Under the table of a sheet-metal shear, a compression spring pulls each hold-down rod downward, and this part passes the spring's force into the rod's foot. The spring is 35 mm outside and 22.4 mm inside and presses with up to 48 N/mm x 37 mm = 1.78 kN; the rod is 20 mm thick inside the spring and steps down to an M16 stud, on which a locknut 24 mm across flats draws this part up against the step. A side plate stands 20 mm from the rod's axis, the whole group moves up to 5.5 mm with each cut among dust and scale, and the yearly need is 120.

A plain ring does this job: 35 mm outside, 16.5 mm bore, 8 mm thick. It is drilled on the bar and parted off, in S235, then tumbled and zinc plated against workshop damp.

The bore passes the M16 stud but not the 20 mm rod, so the nut clamps the ring firmly against the step and the spring's length is set without measuring. The outside matches the spring, which therefore rests on its full wire, and leaves 2.5 mm to the side plate. A standard M16 washer, 30 mm across, would leave the wire's outer part unsupported.

No rim is needed to centre the spring, because the rod inside it already does that with 1.2 mm of play all round.

The force passes from the coil to the nut by shear around a 24 mm circle: 1,780 / (3.14 x 24 x 8) = 3 N/mm².

The part in OpenSCAD (millimetres):

```openscad
// Spring seat.

$fn = 96;

PULL_THREAD = 16;
SPRING_D = 35;
SPRING_SEAT_T = 8;

bore = PULL_THREAD + 0.5;
d = SPRING_D;
length = SPRING_SEAT_T;
eps = 0.01;

difference() {
    cylinder(d = d, h = length);
    translate([0, 0, -eps])
        cylinder(d = bore, h = length + 2 * eps);
}
```
